- Closes the tail of a robotic mower's floating body.
- Datum: z from the lawn, y from the rear axle (tail positive), x from the centre line. Symmetric. Millimetres.
- The body frame ends at z 188.8 and its outer surface must continue downward; the rearmost point is y 236.
- Frame bosses end at z 188, at (±36,203) and (±136,188), and take long 4.2 screws from below.
- Tyres: 282 across, centred at y 0, z 141, from x 178 to 235. The body can move 10 toward them.
- A carrying bar on the chassis, x ±62, y 187 to 200, z 100 to 128, must be reached by hand from below.
- Load: 142 N push from behind when reversing.
- Sun, rain, hose.
- 30,000 a year.

This panel continues the frame's surface, so it is the same kind of shell: ASA, 4 mm thick, meeting the frame at a 0.8 mm gap. Its hem lies 80 mm above the lawn at the tail, which leaves the carrying bar open from below.

Toward the wheels the edge follows the tyre. Near axle height it stands about 12 mm behind the lugs, so 2 mm remain when the body is pushed forward by 10.

Four lugs, 14 mm wide and about 3 mm thick, reach forward under the frame's bosses. Their screw holes are slots open to the front. The mould opens from front to rear, and slots of this kind come off the core without a slide, as round vertical holes would not. A push from behind brings the slots' closed ends against the screws, so it doesn't depend on the clamping alone.

CAD program (CadQuery, mm):

```python
"""Rear panel."""

import math
from itertools import accumulate
import cadquery as cq

CLEAR = 4.5
WALL = 4
LUG = 3
LUG_WIDTH = 14
SKIN = (
    (1.0, ((0, -505, 30), (0, -501, 110, 9), (0, -498, 135, 9), (0, -494, 164, 7), (0, -470, 194, 22), (0, -412, 227, 50), (0, -334, 244, 20), (0, -266, 294, 14), (0, -240, 294, 9), (0, -222, 295, 9), (0, -200, 296))),
    (1.0, ((58, -501, 30), (57, -497, 110, 9), (56, -494, 135, 9), (55, -490, 164, 7), (50, -467, 193, 22), (42, -410, 226, 50), (34, -334, 246, 20), (25, -266, 295, 14), (20, -240, 294, 9), (14, -221, 295, 9), (6, -199, 296))),
    (1.0, ((117, -490, 30), (114, -484, 110, 9), (113, -481, 135, 9), (111, -476, 164, 7), (102, -454, 191, 22), (86, -402, 223, 50), (71, -330, 246, 20), (50, -263, 294, 14), (36, -236, 293, 9), (25, -217, 295, 9), (11, -196, 296))),
    (1.0, ((178, -468, 30), (173, -463, 110, 9), (171, -460, 135, 9), (169, -455, 165, 7), (156, -433, 192, 22), (124, -382, 224, 50), (90, -313, 243, 20), (63, -250, 293, 14), (43, -226, 293, 9), (30, -208, 295, 9), (14, -190, 296))),
    (1.0, ((238, -439, 30), (231, -433, 110, 9), (229, -431, 135, 9), (224, -425, 166, 7), (206, -405, 194, 22), (156, -358, 227, 50), (101, -292, 240, 20), (68, -234, 294, 14), (47, -212, 294, 9), (32, -196, 296, 9), (16, -181, 297))),
    (1.0, ((268, -392, 30), (261, -389, 110, 9), (258, -388, 135, 9), (251, -385, 170, 7), (229, -368, 199, 22), (172, -326, 233, 45), (112, -270, 239, 20), (72, -216, 295, 14), (50, -196, 295, 9), (34, -183, 296, 9), (17, -171, 297))),
    (1.0, ((271, -325, 30), (264, -325, 115, 9), (262, -325, 138, 9), (258, -325, 177, 7), (232, -318, 204, 22), (175, -284, 238, 35), (122, -246, 238, 20), (76, -198, 295, 14), (53, -180, 296, 9), (36, -170, 297, 9), (18, -160, 298))),
    (0.9, ((272, -258, 30), (265, -260, 118, 8), (261, -260, 130, 8), (258, -260, 183, 7), (228, -263, 207, 20), (172, -241, 239, 22), (131, -218, 237, 20), (79, -180, 295, 14), (56, -164, 297, 9), (37, -156, 298, 9), (18, -148, 298))),
    (0.7, ((269, -205, 30), (261, -222, 123, 8), (235, -223, 138, 8), (226, -225, 185, 7), (201, -220, 204, 20), (166, -205, 227, 20), (135, -190, 239, 18), (81, -160, 296, 14), (58, -148, 297, 9), (38, -142, 299, 9), (18, -136, 299))),
    (0.4, ((264, -165, 30), (259, -190, 128, 8), (202, -194, 158, 8), (190, -196, 185, 7), (171, -183, 202, 18), (156, -171, 225, 18), (133, -160, 252, 18), (85, -140, 297, 14), (61, -130, 298, 9), (39, -126, 300, 9), (17, -122, 300))),
    (0.4, ((254, -131, 30), (245, -165, 126, 8), (197, -167, 152, 8), (189, -163, 191, 7), (171, -154, 214, 14), (151, -144, 245, 14), (131, -132, 272, 10), (87, -118, 299, 14), (64, -110, 300, 9), (40, -106, 302, 9), (12, -104, 302))),
    (0.3, ((255, -100, 30), (251, -110, 128, 8), (249, -108, 165, 8), (243, -91, 262, 7), (226, -89, 281, 10), (182, -88, 300, 12), (134, -100, 268, 10), (88, -92, 300, 14), (60, -82, 302, 9), (34, -80, 304, 9), (-2, -80, 304))),
    (0.6, ((256, -62, 30), (252, -64, 128, 8), (250, -66, 180, 8), (247, -66, 286, 7), (242, -61, 306, 9), (194, -62, 314, 12), (134, -64, 271, 10), (89, -62, 301, 14), (56, -50, 305, 9), (28, -47, 306, 9), (-6, -47, 307))),
    (0.6, ((256, -20, 30), (252, -20, 128, 8), (250, -20, 190, 8), (246, -20, 288, 7), (242, -20, 306, 9), (194, -20, 315, 12), (134, -20, 274, 10), (91, -20, 300, 14), (68, -22, 300, 9), (44, -18, 263, 8), (-6, -17, 261))),
    (0.5, ((255, 55, 30), (251, 55, 128, 8), (249, 55, 190, 8), (244, 58, 286, 7), (240, 58, 306, 9), (190, 63, 318, 12), (136, 55, 275, 12), (98, 55, 291, 14), (81, 56, 294, 9), (62, 55, 260, 8), (8, 50, 258))),
    (0.9, ((232, 108, 30), (229, 108, 128, 8), (227, 108, 188, 8), (223, 107, 250, 7), (217, 113, 271, 12), (181, 125, 292, 16), (137, 119, 271, 16), (109, 115, 280, 14), (93, 113, 280, 9), (78, 108, 257, 8), (24, 92, 255))),
    (0.9, ((190, 150, 30), (200, 157, 128, 8), (205, 158, 180, 8), (203, 157, 204, 7), (199, 163, 222, 14), (170, 173, 253, 18), (136, 170, 260, 16), (106, 164, 265, 16), (82, 161, 268, 9), (67, 152, 256, 7), (24, 118, 254))),
    (0.9, ((151, 198, 30), (167, 201, 128, 8), (175, 205, 168, 14), (172, 203, 194, 14), (165, 202, 207, 14), (145, 200, 229, 18), (120, 195, 244, 16), (93, 187, 257, 16), (66, 176, 266, 9), (56, 163, 256, 7), (18, 128, 254))),
    (1.0, ((85, 208, 30), (95, 218, 120, 8), (100, 234, 162, 14), (99, 231, 194, 14), (95, 227, 210, 14), (84, 217, 228, 18), (68, 206, 243, 16), (52, 194, 256, 16), (36, 179, 267, 9), (30, 166, 256, 7), (10, 132, 254))),
    (1.0, ((0, 209, 30), (0, 221, 120, 8), (0, 238, 162, 14), (0, 236, 194, 14), (0, 231, 210, 14), (0, 220, 229, 18), (0, 207, 243, 16), (0, 196, 257, 16), (0, 180, 266, 9), (0, 167, 256, 7), (0, 133, 254))),
)
TAIL_Z = 188
ARCH_X = 165
ARCH = [(145, 10), (146, 80), (154, 135, 200), (155, 188, 8), (112, 247, 200), (70, 290, 45), (-60, 291, 50), (-90, 266, 200), (-157, 196, 14), (-160, 150, 20), (-163, 127, 8), (-134, 74, 200), (-119, 42), (-119, 10)]
TAIL_HEM = [(120, 93), (204, 80), (260, 80), (260, TAIL_Z), (120, TAIL_Z)]
TAIL_MOUNTS = [(36, 203), (136, 188)]


def outline(plane, corners):
    """A closed wire of lines and tangent arcs, from a sharp first corner."""
    points = [cq.Vector(c[0], c[1]) for c in corners]
    wire = plane.moveTo(points[0].x, points[0].y)
    for k in range(1, len(points)):
        p = points[k]
        if len(corners[k]) < 3:
            wire = wire.lineTo(p.x, p.y)
            continue
        radius = corners[k][2]
        a = (points[k - 1] - p).normalized()
        b = (points[(k + 1) % len(points)] - p).normalized()
        half = a.getAngle(b) / 2
        reach = radius / math.tan(half)
        start, end = p + a * reach, p + b * reach
        middle = p + (a + b).normalized() * (radius / math.sin(half) - radius)
        wire = wire.lineTo(start.x, start.y).threePointArc((middle.x, middle.y), (end.x, end.y))
    return wire.close()


def faired(points, run, blends, spots):
    """Points at the spots along a polyline whose corners are eased over the blend lengths."""
    ways = [[(q - p) / (t - s) for p, q in zip(a, b)] for a, b, s, t in zip(points, points[1:], run, run[1:])]
    faired_points = []
    for s in spots:
        ramps = [(k, max(s - run[k], 0) + blends[k] * max(1 - abs(s - run[k]) / blends[k], 0) ** 3 / 6) for k in range(1, len(ways))]
        faired_points.append([points[0][i] + ways[0][i] * (s - run[0]) + sum((ways[k][i] - ways[k - 1][i]) * ramp for k, ramp in ramps) for i in range(3)])
    return faired_points


def rib(row):
    points, blends = [p[:3] for p in row], [p[3] if p[3:] else 99 for p in row]
    run = [0, *accumulate(math.dist(a, b) for a, b in zip(points, points[1:]))]
    spots = [s for a, b, p, q in zip(run, run[1:], blends, blends[1:]) for s in (a, a + min(0.8 * p, (b - a) / 4), (a + b) / 2, b - min(0.8 * q, (b - a) / 4))]
    return faired(points, run, blends, [*spots, run[-1]])


def net(ribs):
    """Poles of the surface and their inward normals, four sections to a rib. It meets the planes of its first and last rib squarely."""
    def beyond(row, end):
        axis = 0 if len({p[0] for p in end}) == 1 else 1
        return [[2 * end[0][i] - v if i == axis else v for i, v in enumerate(p)] for p in row]

    first, last, rows = ribs[0][1], ribs[-1][1], [rib(row) for _, row in ribs]
    lines = zip(beyond(rows[1], first), *rows, beyond(rows[-2], last))
    spots = [k / 4 for k in range(4 * len(ribs) - 3)]
    rows = list(zip(*(faired(line, range(-1, len(ribs) + 1), [1, *(blend for blend, _ in ribs), 1], spots) for line in lines)))
    rows = [[cq.Vector(*p) for p in row] for row in (beyond(rows[1], first), *rows, beyond(rows[-2], last))]
    sections = []
    for before, row, after in zip(rows, rows[1:], rows[2:]):
        steps = [(b - a).normalized() for a, b in zip(row, row[1:])]
        sections.append([(p, (up + on).cross(b - a).normalized()) for a, p, b, up, on in zip(before, row, after, steps[:1] + steps, steps + steps[-1:])])
    return sections


def curve(poles):
    """The uniform cubic B-spline of the poles, drawn through its knots."""
    spans = len(poles) - 3
    points = [poles[0]]
    for k in range(1, spans):
        a, b, c = poles[k:k + 3]
        before = a + (b - a) * (2 / 3 if k > 1 else 1 / 2)
        after = b + (c - b) * (1 / 3 if k < spans - 1 else 1 / 2)
        points.append((before + after) * 0.5)
    points.append(poles[-1])
    return cq.Edge.makeSpline(
        points,
        tangents=[(poles[1] - poles[0]) * 3, (poles[-1] - poles[-2]) * 3],
        parameters=[float(k) for k in range(spans + 1)],
        scale=False,
    )


def wall(rows, outer=0, inner=WALL):
    """The shell between two depths under a surface."""
    sections = []
    for row in rows:
        a, b = ([p + normal * depth for p, normal in row] for depth in (outer, inner))
        sections.append(cq.Wire.assembleEdges([curve(a), cq.Edge.makeLine(a[-1], b[-1]), curve(b[::-1]), cq.Edge.makeLine(b[0], a[0])]))
    return cq.Workplane(obj=cq.Solid.makeLoft(sections))


def room(rows, depth=WALL / 2):
    """All that lies under the middle of that shell; it trims the lugs."""
    sections = []
    for row in rows:
        a = [p + normal * depth for p, normal in row]
        corners = [a[-1], cq.Vector(a[-1].x, a[-1].y, 0), cq.Vector(a[0].x, a[0].y, 0), a[0]]
        sections.append(cq.Wire.assembleEdges([curve(a), *(cq.Edge.makeLine(p, q) for p, q in zip(corners, corners[1:]))]))
    return cq.Workplane(obj=cq.Solid.makeLoft(sections))


def tail_half():
    rows = net(SKIN)
    hem = cq.Workplane("YZ", origin=(-20, 0, 0)).polyline(TAIL_HEM).close().extrude(320)
    arch = outline(cq.Workplane("YZ", origin=(ARCH_X, 0, 0)), ARCH).extrude(300 - ARCH_X)
    half = wall(rows).intersect(hem).cut(arch)

    under = room(rows)
    length = 50
    spread = 2 * length * math.tan(math.radians(0.55))
    for x, y in TAIL_MOUNTS:
        slot = (
            cq.Workplane("XY", origin=(x, y + CLEAR / 2 - 10, TAIL_Z - LUG - 1))
            .box(CLEAR, 20, LUG + 2, centered=(True, True, False))
            .edges("|Z")
            .fillet(2)
        )
        lug = (
            cq.Workplane("XZ", origin=(x, y - 6, TAIL_Z - LUG / 2))
            .rect(LUG_WIDTH, LUG - 0.12)
            .workplane(offset=-length)
            .rect(LUG_WIDTH + spread, LUG - 0.12 + spread)
            .loft(ruled=True)
            .cut(slot)
            .intersect(under)
        )
        half = half.union(lug)
    return half


half = tail_half()

faces = half.faces("not <X").vals()

result = cq.Workplane(obj=cq.Solid.makeSolid(cq.Shell.makeShell(faces + [f.mirror("YZ") for f in faces])))
```
